This is the back half of an 8-channel pipette's head; it meets a front half on the plane of the channels and must come off with hand tools. Above the stripper's lower face, a 76.4 × 11 mm stripper slides 6 mm through the foot at 4.5 mm, a cylinder block 78.4 × 9.5 mm stands from 13.1 to 29.5 mm with a 12 mm wide deck on top and, 41.2 mm to each side, an ear 5 mm wide that rises to 35.5 mm and reaches 2 mm behind the plane, a piston bar whose back lies 6.5 mm behind the plane moves between 29.8 and 50.8 mm and must not twist, the ejector's yoke, 76.8 × 9 mm, moves between 53.5 and 64.5 mm with a 10.6 mm tube up through the neck and rods in 3.6 mm springs 36 mm to each side, and the handle's neck stands at 66.3 mm, 13.7 mm across, with a 3 mm cross hole at 70.6 mm. Loading tips pushes the block up with 60 N, which both halves pass on to the neck's foot; a nut turns above 75 mm, the outside is wiped with 70% ethanol, and 6,000 are needed a year.

The works are wider than any opening at the neck or foot, so the head splits along the channels and this half lifts straight off. It is an injection moulding in PC-ABS with a 2 mm wall, and its sides lean 2° so that it leaves the mould.

Ribs 1.5 mm thick cradle the block, and others stand over its deck to take the loading push. That push reaches the neck through a ledge under its foot. This half carries 30 N, about 7 mm from the wall: 30 × 7 / (24 × 1.5² / 6) = 23 MPa, under half of what PC-ABS yields at.

The neck's seat is 0.04 mm tight, and a peg enters its cross hole against turning. Two ribs stand 0.2 mm behind the piston bar, to keep it from twisting.

Six screws enter from behind, four at the sides and two beside the neck, with their heads sunk in counterbores. Along both sides a tongue 1 mm thick and 1.1 mm high laps into the front half and keeps the seam in line.

The part in CadQuery (millimetres):

```python
"""Rear shell. Y runs up from the stripper's lower face, and Z back from the plane of the channels."""

import math
import cadquery as cq

DRAFT = 0.6
SLOPE = math.tan(math.radians(DRAFT))
PITCH = 9
HEAD_WALL, HEAD_LEAN, HEAD_CORNER, HEAD_EDGE = 2, 0.5, 3, 2
HEAD_SIDE = [(41.3, 5.8), (47.7, 38.5), (50.2, 71)]
HEAD_FOOT_Y, HEAD_TOP_Y = 4.5, 74.6
HEAD_FACE = [(2, 8.8, 6.4, 15, 0), (20, 10.6, 7.6, 19.5, 0.3), (40, 12, 8.4, 26.5, 1.1), (58, 12.7, 8.9, 29.5, 1.4), (77, 12.9, 9.1, 29, 1.4)]
RIB = 1.5
HEAD_SCREWS = [(s * x, y) for s in (-1, 1) for x, y in ((41.2, 33.5), (45, 62))]
NECK_SCREWS = [(-10.6, 69.3), (10.6, 69.3)]  # clamp the shells on the neck
HEAD_SCREW_SEAT = 4
PLATE_Y = 11.1
PLATE_T = 2
CUP_Y = PLATE_Y + PLATE_T
BLOCK_L = 78.4
BLOCK_W = 9.5
DECK_Y, DECK_T, DECK_W = 27.9, 1.6, 12
BLOCK_TOP_Y = DECK_Y + DECK_T
EAR_X, EAR_Y = HEAD_SCREWS[2]
EAR_W, EAR_T = 5, 2
GUIDE_X = 2 * PITCH
BAR_REAR = 6.5
EJECT = 6
STRIPPER_L = 76.4
STRIPPER_W = 11
ROD_X = 36
YOKE_Y = 59.5
YOKE_H = 5
GUIDE_TOP_Y = YOKE_Y - EJECT - 0.4
NUT_Y = 75
NUT_LIP = 1.5
NECK_D = 14
NECK_BORE = 10.9
LEDGE_Y = YOKE_Y + YOKE_H + 0.3
NECK_Y = LEDGE_Y + RIB
PEG_D, PEG_Y = 3, 70.6
WAVE_H = 2
FLANGE_Y = NUT_Y + NUT_LIP + WAVE_H


def post(d, z0, z1):
    """A round post or core pin, d across at z0, that narrows by the draft toward z1."""
    (low, r_low), (high, r_high) = sorted([(z0, d / 2), (z1, d / 2 - abs(z1 - z0) * SLOPE)])
    return cq.Workplane(obj=cq.Solid.makeCone(r_low, r_high, high - low, cq.Vector(0, 0, low)))


def rib(x, y, z0, z1):
    """A block that narrows by the draft from z0 toward z1."""
    return (
        cq.Workplane("XY", origin=(sum(x) / 2, sum(y) / 2, z0))
        .rect(abs(x[1] - x[0]), abs(y[1] - y[0]))
        .extrude(z1 - z0, taper=DRAFT)
    )


def head_outline(inset):
    """Four arcs: the sides, the shoulder and the foot."""
    right, left = HEAD_SIDE, [(-x, y) for x, y in HEAD_SIDE]
    outline = cq.Sketch()
    for mode, points in (
        ("a", right),
        ("i", left),
        ("i", (right[2], (0, HEAD_TOP_Y), left[2])),
        ("i", (right[0], (0, HEAD_FOOT_Y), left[0])),
    ):
        arc = cq.Edge.makeThreePointArc(*[cq.Vector(p) for p in points])
        outline = outline.push([arc.arcCenter()]).circle(arc.radius() - inset, mode=mode)
    return outline.reset().vertices().fillet(HEAD_CORNER - inset * 0.75).reset()


def head_form(inset):
    """One half of the head, inset from its skin."""
    sections, reach = [], 53
    for y, middle, side, shield, step in HEAD_FACE:
        drops = [(shield / 2, 0), (shield - 2, 0), (shield, 0.06), (shield + 2.5, 0.4), (shield + 6, 0.75), (shield + 13, 1), (reach, 1)]
        half = [(x, middle - inset - (middle - step - side) * (x / reach) ** 2 - step * drop) for x, drop in drops]
        points = [cq.Vector(x, y, z) for x, z in [*((-x, z) for x, z in half[::-1]), (0, middle - inset), *half]]
        face = cq.Edge.makeSpline(points, parameters=[0, 14, 21, 24.5, 27, 29, 40, 53, 66, 77, 79, 81.5, 85, 92, 106])
        rest = cq.Wire.makePolygon([points[-1], cq.Vector(reach, y, -1), cq.Vector(-reach, y, -1), points[0]])
        sections.append(cq.Wire.assembleEdges([face, *rest.Edges()]))
    form = (
        cq.Workplane("XY")
        .placeSketch(head_outline(inset), head_outline(inset + HEAD_LEAN).moved(cq.Location(cq.Vector(0, 0, 14))))
        .loft(ruled=True)
        .intersect(cq.Workplane(obj=cq.Solid.makeLoft(sections)))
    )
    if not inset:
        form = form.faces(">Z").edges().fillet(HEAD_EDGE)
    return form


def head_openings():
    """Where the stripper passes the wall, and the neck's seat, which is 0.04 tight."""
    return [
        rib((-STRIPPER_L / 2 - 0.35, STRIPPER_L / 2 + 0.35), (0, HEAD_FOOT_Y + 4.2), -1, STRIPPER_W / 2 + 0.25),
        post(NECK_D - 0.04, FLANGE_Y, NECK_Y).rotate((0, 0, 0), (1, 0, 0), -90),
    ]


def head_shell(bar_side, bosses):
    """What both shells share: skin, cradles for the cylinder block, bosses, and ledge, cradle and peg for the neck"""
    root, grown = 14, 14 * SLOPE
    cradles = (CUP_Y + 1.5, DECK_Y - RIB - DECK_W / 2 * SLOPE)
    room = head_form(HEAD_WALL)
    for y, half in (*((y, 50) for y in cradles), (LEDGE_Y, 12)):
        room = room.cut(rib((-half, half), (y - grown, y + RIB + grown), root, 0))
    for y in cradles:
        room = room.union(rib((-BLOCK_L / 2 - 0.1, BLOCK_L / 2 + 0.1), (y - 1, y + RIB + 1), -1, BLOCK_W / 2 - (DECK_Y - y - RIB / 2) * SLOPE))
    for s in (-1, 1):  # guides of the piston bar, stops over the block's deck, and the neck's cradle
        room = (
            room.cut(rib((s * (GUIDE_X - 0.7), s * (GUIDE_X + 0.7)), (BLOCK_TOP_Y, GUIDE_TOP_Y), root, bar_side + 0.2))
            .cut(rib((s * (ROD_X - 1.3), s * (ROD_X + 0.2)), (BLOCK_TOP_Y - 0.08, EAR_Y + 3), root, 2.4))
            .cut(rib((s * 3.9, s * 5.3), (LEDGE_Y + 0.5, HEAD_TOP_Y), root, 4.8))
        )
    room = room.cut(rib((-1.7, 1.7), (LEDGE_Y + 0.5, HEAD_TOP_Y), root, 5))
    for x, y in HEAD_SCREWS:
        room = room.cut(rib((x, x * 1.2), (y - 1.9, y + 1.9), root, 0))
    for x, y in NECK_SCREWS:
        room = room.cut(rib((x - 1, x + 1), (LEDGE_Y + 0.5, HEAD_TOP_Y), root, 0))
    for d, top in bosses:
        for x, y in HEAD_SCREWS + NECK_SCREWS:
            room = room.cut(post(d, root, top).translate((x, y, 0)))

    shell = head_form(0).cut(room)
    for opening in head_openings():
        shell = shell.cut(opening)
    bore = cq.Workplane("XZ", origin=(0, LEDGE_Y - 1, 0)).circle(NECK_BORE / 2 + 0.05).extrude(-(RIB + 2))
    peg = post(PEG_D, NECK_D / 2 + 1, NECK_BORE / 2 + 0.25).translate((0, PEG_Y, 0))
    return shell.cut(bore).union(peg)


def head_lap(inset, z0, z1):
    """The half lap along both side seams"""
    plane = cq.Workplane("XY", origin=(0, 0, z0))
    outer = plane.placeSketch(head_outline(inset)).extrude(z1 - z0)
    inner = plane.placeSketch(head_outline(HEAD_WALL + 0.05)).extrude(z1 - z0)
    foot = cq.Workplane("XY").box(STRIPPER_L + 2, 9, 4, centered=(True, False, True))
    neck = cq.Workplane("XY", origin=(0, NECK_Y, 0)).box(NECK_D + 2, 80 - NECK_Y, 4, centered=(True, False, True))
    return outer.cut(inner).cut(foot).cut(neck)


part = head_shell(BAR_REAR, [(4.9, 0), (7.3, HEAD_SCREW_SEAT - 1.5)])
for x in (-EAR_X, EAR_X):  # the block's ears lie between the bosses
    part = part.cut(rib((x - EAR_W / 2 - 0.2, x + EAR_W / 2 + 0.2), (EAR_Y - 3, EAR_Y + 3), -1, EAR_T))
part = part.union(head_lap(1.05, -1.1, 0))
for x, y in HEAD_SCREWS + NECK_SCREWS:
    part = part.cut(post(2.5, -1, 6).translate((x, y, 0))).cut(post(4.8, 14, HEAD_SCREW_SEAT).translate((x, y, 0)))

result = part
```
